The electrical cabinet of a wheeled furnace has to be closed from below, while cooling air still reaches its transformer. Positions are in mm: x leftward from the frame's right end, y backward from mid-depth. The frame is 800 deep.

- The sheet hangs under the frame's rails on M6 screws at x 140 and 590, y ±385, and at x 15 and 350, y 0.
- A neighbouring floor sheet begins at x 625.5, under a cross rail that covers x 620 to 650.
- Castor plates, 100 square, fill both right-hand corners. Each has its inner corner cut off at 45°, from the middles of its two inner sides.
- The transformer stands over x 250, y 210, on bars that leave x 165 to 335 open between them.
- No finger may reach in from below.
- An M5 earth stud will be welded on at x 525, y 165.
- It carries only its own weight.
- 20 a year.

This is a closing sheet, so it is one flat laser-cut blank of DC01, powder coated. Mild steel takes the welded earth stud. With no folds to stiffen it, the sheet is 2 mm thick, and the screw at x 350 holds it up in the middle.

The outline is 619.5 x 790 mm and stays 5 mm inside the frame's outer faces. Its two right-hand corners follow the castor plates, cut-off corner included, at a gap of about 1 mm. A plain square notch would leave a triangular hole there, large enough for a finger. The left edge ends 1 mm from the next sheet, and the cross rail above covers that seam.

Air enters through 32 slots of 60 x 6 mm, about 113 cm² in all. They lie in two rows directly under the transformer, within the 170 mm between its bars, so that the bars cover none of them. A slot 6 mm wide stops a finger. The six screw holes are 6.6 mm, clearance for M6.

The model, in CadQuery:

```python
"""Cabinet floor."""

import cadquery as cq

CLEAR = {3: 3.4, 4: 4.5, 5: 5.5, 6: 6.6, 8: 9}


def grid(us, vs):
    return [(u, v) for u in us for v in vs]


def row(count, pitch):
    return [(k - (count - 1) / 2) * pitch for k in range(count)]


def shifted(spots, du, dv):
    return [(u + du, v + dv) for u, v in spots]


LENGTH, DEPTH = 1500, 800
CELL = 30
HALF = CELL / 2
FOOT_W = 100
STEP_X = 850
MID_Y = DEPTH / 2
PANEL_GAP = 0.5
FLOOR_T, FLOOR_INSET, FLOOR_GAP = 2, 5, 1
VENT_SLOT = (60, 6)
FLOOR_VENTS = grid(row(2, 80), row(16, 14))  # under the transformer, from its middle
FLOOR_SEAM = STEP_X + CELL - FLOOR_INSET
CABINET_FLOOR_SCREWS = grid((140, 590), row(2, DEPTH - CELL)) + [(HALF, 0)]
BED_X = 1250
BED_BARS = row(2, 200)
CABINET_FLOOR_SCREWS += [(LENGTH - BED_X - BED_BARS[0], 0)]
TRANSFORMER_Y = 610


def floor_sheet(length, screws):
    """Hangs under the bottom rails, too close round the castor plates for a finger.

    x runs leftward from the frame's right end and z upward from the underside. y runs forward from mid-depth,
    against the brief's: the transformer is at y -210 here, and the earth stud at y -165.
    """
    edge, long, short = MID_Y - FLOOR_INSET, FOOT_W + FLOOR_GAP, (FOOT_W + FLOOR_GAP) / 2
    half = [(FLOOR_INSET, MID_Y - long), (short, MID_Y - long), (long, MID_Y - short), (long, edge), (length - PANEL_GAP, edge)]
    corners = cq.selectors.BoxSelector(
        (short - 1, -(MID_Y - short + 1), -1), (long + 1, MID_Y - short + 1, FLOOR_T + 1)
    )
    return (
        cq.Workplane("XY")
        .polyline(half + [(x, -y) for x, y in reversed(half)])
        .close()
        .extrude(FLOOR_T)
        .edges("|Z")
        .edges(corners)
        .fillet(2)
        .cut(cq.Workplane("XY").pushPoints(screws).circle(CLEAR[6] / 2).extrude(FLOOR_T))
    )


vents = (
    cq.Workplane("XY")
    .pushPoints(shifted(FLOOR_VENTS, LENGTH - BED_X, MID_Y - TRANSFORMER_Y))
    .slot2D(*VENT_SLOT)
    .extrude(FLOOR_T)
)

result = floor_sheet(LENGTH - FLOOR_SEAM, CABINET_FLOOR_SCREWS).cut(vents)
```
